Inside an incubator's air duct, a cooling coil and a fan, together about 0.7 kg, must hang on the rear wall so that air is drawn through the coil and blown forwards into the chamber. From the middle of the coil, the wall is 50 mm behind and a baffle 54.8 mm in front; the fins reach 20 mm to front and rear, 91.6 mm to each side and 75 mm up and down, and four 10 mm copper tubes, 40 mm apart in height, run on straight to 100 mm at each side; beyond that they are bent at one side and joined with a torch at the other. Two pipes enter through the wall 120 mm to one side, 60 mm above and below the middle, and the fan is 120 mm square, 25 mm deep and 115 mm across its air opening. Everything there drips with condensate and meets ethanol, the wall can be reached from behind, and the yearly need is 300.

The duct's depth sets the layout. With the fan against the baffle, less 0.8 mm, its seat comes 29 mm in front of the coil's middle.

The part is a channel of 1.5 mm stainless steel, laser-cut and bent. It stands on the wall by both cheeks, and the tubes are soldered into 10.1 mm holes in these. Stainless steel bears the condensate and needs no coating, which soldering would burn.

Top and bottom stay open behind the fins. This leaves two gaps of 192 × 30 mm, about 11,500 mm² in all, slightly more than the fan's opening of 10,400 mm², so the inlet doesn't throttle it. In front of the fins, a plain channel would also be open at top and bottom, by 192 × 7.5 mm each, about 2,900 mm² in all, and there the fan would draw in air that has not passed through the coil. The front therefore has a flange along its top and bottom edges, 185 mm long and bent back to 8.5 mm behind the front face, which is 0.5 mm short of the fins, so that these still slide in from above. About 330 mm² stays open there, in the slits and at the flanges' ends, where condensate drains from the lower one. Notches 2 mm wide and 4 mm deep at the ends of both bends keep the sheet from tearing.

The cheeks end in lips that turn inwards. Turned outwards, lips of this width would run into the pipes. Each lip has two 3.3 mm pilot holes for tapping screws driven from behind the wall, since the coil covers the lips from the front.

The model, in FreeCAD:

```python
"""Evaporator shroud. A channel that stands on the rear wall by both cheeks; its fan faces the chamber."""

import FreeCAD as App
import Part
from FreeCAD import Vector


def corners(u, v):
    return [(-u, -v), (u, -v), (-u, v), (u, v)]


def row(count, pitch):
    return [(k - (count - 1) / 2) * pitch for k in range(count)]


PILOT = 3.3
FIN_H = 150
COIL_D = 10
COIL_PITCH = 40
COIL_X = 120
COIL_Z = row(4, COIL_PITCH)
SHROUD_T = 1.5
SHROUD_X = 97
SHROUD_Y = 29
FAN_HOLES = corners(52.5, 52.5)
FAN_BORE = 116
WALL_OFF = 50
LIP_SCREWS = corners(86, 35)
FLANGE_L = 185
FLANGE_W = 8.5  # from the front face to 0.5 short of the fins
RELIEF = (2, 4)  # notch at each end of a flange's bend


def holes(d, points, axis, reach=10):
    """Cylinders along axis that reach equally far to both sides of the points."""
    return [Part.makeCylinder(d / 2, 2 * reach, p - axis * reach, axis) for p in points]


def rounded_box(x, y0, y1, r):
    """A box as high as the fins, from -x to x and y0 to y1, with its upright edges rounded."""
    box = Part.makeBox(2 * x, y1 - y0, FIN_H, Vector(-x, y0, -FIN_H / 2))
    return box.makeFillet(r, [e for e in box.Edges if e.BoundBox.ZLength > FIN_H / 2])


def front_box(x, z, y0, y1, r):
    """A box from -x to x, y0 to y1 and -z to z, with its top and bottom front edges rounded."""
    box = Part.makeBox(2 * x, y1 - y0, 2 * z, Vector(-x, y0, -z))
    return box.makeFillet(r, [e for e in box.Edges if e.BoundBox.XLength > x and e.BoundBox.YMin > y0 + r])


y, wall = SHROUD_Y - SHROUD_T / 2, SHROUD_T / 2 - WALL_OFF
half_t = SHROUD_T / 2

# The bent sheet, with inside radius SHROUD_T
outside = rounded_box(SHROUD_X + half_t, wall - half_t, y + half_t, 2 * SHROUD_T)
inside = rounded_box(SHROUD_X - half_t, wall + half_t, y - half_t, SHROUD_T)

# The opening between the lips on the wall
lip_x = SHROUD_X - 19
opening = Part.makeBox(2 * lip_x, 2 * SHROUD_T, FIN_H, Vector(-lip_x, wall - SHROUD_T, -FIN_H / 2))
shroud = outside.cut(inside).cut(opening)

# The front's top and bottom edges, notched and bent back, so that the fan draws its air through the coil
notch_x = FLANGE_L / 2 + RELIEF[0]
for z in (-FIN_H / 2, FIN_H / 2 - RELIEF[1]):
    shroud = shroud.cut(Part.makeBox(2 * notch_x, 2 * SHROUD_T, RELIEF[1], Vector(-notch_x, y - SHROUD_T, z)))
flange_end = SHROUD_Y - FLANGE_W
front = front_box(FLANGE_L / 2, FIN_H / 2, flange_end, y + half_t, 2 * SHROUD_T)
hollow = front_box(FLANGE_L / 2 + 1, FIN_H / 2 - SHROUD_T, flange_end - 1, y - half_t, SHROUD_T)
shroud = shroud.fuse(front.cut(hollow))

X, Y = Vector(1, 0, 0), Vector(0, 1, 0)
cutters = holes(COIL_D + 0.1, [Vector(0, 0, z) for z in COIL_Z], X, COIL_X)
cutters += holes(FAN_BORE, [Vector(0, y, 0)], Y)
cutters += holes(PILOT, [Vector(u, y, v) for u, v in FAN_HOLES], Y)
cutters += holes(PILOT, [Vector(u, wall, v) for u, v in LIP_SCREWS], Y)

result = shroud.cut(cutters).removeSplitter()
Part.show(result)
```
